We need the rear right corner post of a robot cell, 60 a year. It also brings the robot's cables down. Heights are from the floor. The post stands on a 12 mm foot plate and ends at 2,180, where a 100 mm square box beam meets it in a 45 degree mitre from the left. Another butts against its front. Both faces take rails (tops 750, 200) and braces (1,500).

Twelve cables and tubes, a bundle 36 across, enter from the front at 2,035 and leave to the right at 320. They hang straight between and need a bend of 55 mm radius at each end. A conduit fitting sits at each place, with a spigot of 49.4 and four M5 screws on a 50 mm square. Nobody can reach inside once the frame is welded. The robot shakes the frame with up to 350 N at 1,900. Dry factory hall.

The mitred beam settles the outside at 100 mm square. I take box section with 5 mm walls in S235: sawn, welded and painted, it needs no tooling. It leaves 90 mm clear inside, enough for the bundle and its bends. The length is 2,118 on the centre line, with the top sawn at 45 degrees.

Each fitting gets a 50 mm hole, which leaves 25 mm of the face on either side. Since no nut can be held inside, the M5 threads are cut in the wall itself; 5 mm gives six turns. Even if this post took all 350 N at 1.9 m, 665 N m would cause about 12 MPa in the full section, and a nominal 20 at most where a hole weakens one face. The two large holes also let the air out during welding, so the post needs no separate vent.

CAD program (build123d, mm):

```python
"""Cable post. x runs up the post from the top of its foot plate, 12 above the floor; y points to the right, z to the rear."""

import math
from build123d import *

FRAME_H = 2180
POST, POST_WALL, POST_CORNER = 100, 5, 10
FOOT_T = 12
POST_L = FRAME_H - POST / 2 - FOOT_T
DUCT_HOLE = 50
DUCT_IN_Z = 2035
DUCT_OUT_Z = 320
FITTING_HOLES = 50
DOWN = (Align.CENTER, Align.CENTER, Align.MAX)


def facing(at, way):
    """A hole's mouth at a point of a face that looks this way."""
    return Plane(at, z_dir=way).location


def bore(d, depth):
    Cylinder(d / 2, depth, align=DOWN, mode=Mode.SUBTRACT)


def corners(size, about=(0, 0)):
    return [(about[0] + sx * size[0] / 2, about[1] + sy * size[1] / 2) for sx in (-1, 1) for sy in (-1, 1)]


POST_TUBE = (POST, POST_WALL, POST_CORNER)
DUCT_HOLES = [((DUCT_IN_Z - FOOT_T, 0, -POST / 2), (0, 0, -1), DUCT_HOLE), ((DUCT_OUT_Z - FOOT_T, POST / 2, 0), (0, 1, 0), DUCT_HOLE)]
FITTING_SCREWS = corners((FITTING_HOLES, FITTING_HOLES))
FITTING_THREADS = [(tuple((facing(at, out) * Pos(x, y)).position), out, 5) for at, out, d in DUCT_HOLES for x, y in FITTING_SCREWS]  # M5


def box_tube(section, length, mitres=(0, 0), holes=None):
    """A sawn length of box section along x; a mitre moves its end along x by the tangent times y."""
    size, wall, corner = section
    with BuildPart() as tube:
        with BuildSketch(Plane.YZ.offset(-2 * size)):
            RectangleRounded(size, size, corner)
            RectangleRounded(size - 2 * wall, size - 2 * wall, corner - wall, mode=Mode.SUBTRACT)
        extrude(amount=length + 4 * size)
        for x, mitre, keep in zip((0, length), mitres, (Keep.TOP, Keep.BOTTOM)):
            split(bisect_by=Plane((x, 0, 0), z_dir=(1, -math.tan(math.radians(mitre)), 0)), keep=keep)
        for at, way, d in holes:
            with Locations(facing(at, way)):
                bore(d, wall + 1)
    return tube.part


CABLE_POST_CUT = (POST_TUBE, POST_L, (0, 45), DUCT_HOLES + FITTING_THREADS)

result = box_tube(*CABLE_POST_CUT)
```
